Design the shelf that carries the autopilot and two radios in the tail of an unmanned aircraft's pod. Datum: x from the centreline, y aft from the nose, z up from the wing's chord plane.

- Two upright plates, 3 mm thick, have their inner faces at x = ±106. Each has slots centred at y = 800 and 840, 20.2 mm long, from z = -4.1 to -0.9.
- A cross frame ends at y = 780. The upright plates end at y = 890.
- Autopilot: 84 x 44 mm, 35 g, centred at (0, 835), on a foam ring 80 x 40 outside and 56 x 18 inside.
- Radios: 30 x 56 mm, 22 and 20 g, centred at (±78, 832), held by tape.
- Landing shock: 7 g.
- Keep it light. 40 are needed a year.

At 7 g the three units weigh only 0.077 x 9.81 x 7 = 5.3 N, so light handling and a flat seat matter more than strength. Birch plywood of 3 mm, cut by laser, fits the slots with 0.1 mm for glue above and below, and needs no tooling.

The plate is 212 mm wide and runs from y = 780.1 to 870. Two tabs on each side, 20 mm long, reach through the upright plates and end flush with their outer faces. They set the height and the position along the pod, so no jig is needed for bonding.

Two openings take out 17% of the wood. One, 120 x 21 mm, lies ahead of the autopilot and between the radios. The other, 52 x 16 mm, lies inside the foam ring's own hole, so the ring keeps its whole bonded face. Corners are rounded to 6 and 4 mm.

The model, in build123d:

```python
"""Avionics tray. x and y are the brief's; z = 0 is the underside, which lies at z = -4 in the pod."""

from build123d import *

GLUE = 0.1  # bond line
PLY, THICK_PLY = 3, 6
WEB_X = 106
NOSE_FORMER_Y, NOSE_FRAME_Y, MAIN_FRAME_Y, REAR_FRAME_Y = 160, 375, 653, 777
FLOOR_Z, CAMERA_FLOOR_Z, TRAY_Z = -16, -9, -4
FLOOR_TAB = 20
FLOORS = {  # front, back, underside, tabs
    "front": (NOSE_FORMER_Y + PLY + GLUE, NOSE_FRAME_Y - GLUE, FLOOR_Z, (260, 345)),
    "rear": (NOSE_FRAME_Y + THICK_PLY + GLUE, 616, FLOOR_Z, (410, 486, 595)),
    "camera": (MAIN_FRAME_Y + THICK_PLY + GLUE, REAR_FRAME_Y - GLUE, CAMERA_FLOOR_Z, (690, 745)),
    "tray": (REAR_FRAME_Y + PLY + GLUE, 870, TRAY_Z, (800, 840)),
}
AUTOPILOT_Y = 835


def window(u0, u1, v0, v1, radius=0):
    """A rectangle by its edges."""
    with BuildSketch(mode=Mode.PRIVATE) as sketch:
        with Locations(((u0 + u1) / 2, (v0 + v1) / 2)):
            if radius:
                RectangleRounded(abs(u1 - u0), abs(v1 - v0), radius)
            else:
                Rectangle(abs(u1 - u0), abs(v1 - v0))
    return sketch.sketch


name = "tray"
openings = [window(-60, 60, 787, 808, 6), window(-26, 26, AUTOPILOT_Y - 8, AUTOPILOT_Y + 8, 4)]
holes = ()

front, back, _, tabs = FLOORS[name]
with BuildPart() as part:
    with BuildSketch():
        add(window(-WEB_X, WEB_X, front, back))
        add([window(-WEB_X - PLY, WEB_X + PLY, y - FLOOR_TAB / 2, y + FLOOR_TAB / 2) for y in tabs])
        add(openings, mode=Mode.SUBTRACT)
        for x, y, d in holes:
            with Locations((x, y)):
                Circle(d / 2, mode=Mode.SUBTRACT)
    extrude(amount=PLY)

result = part.part
```
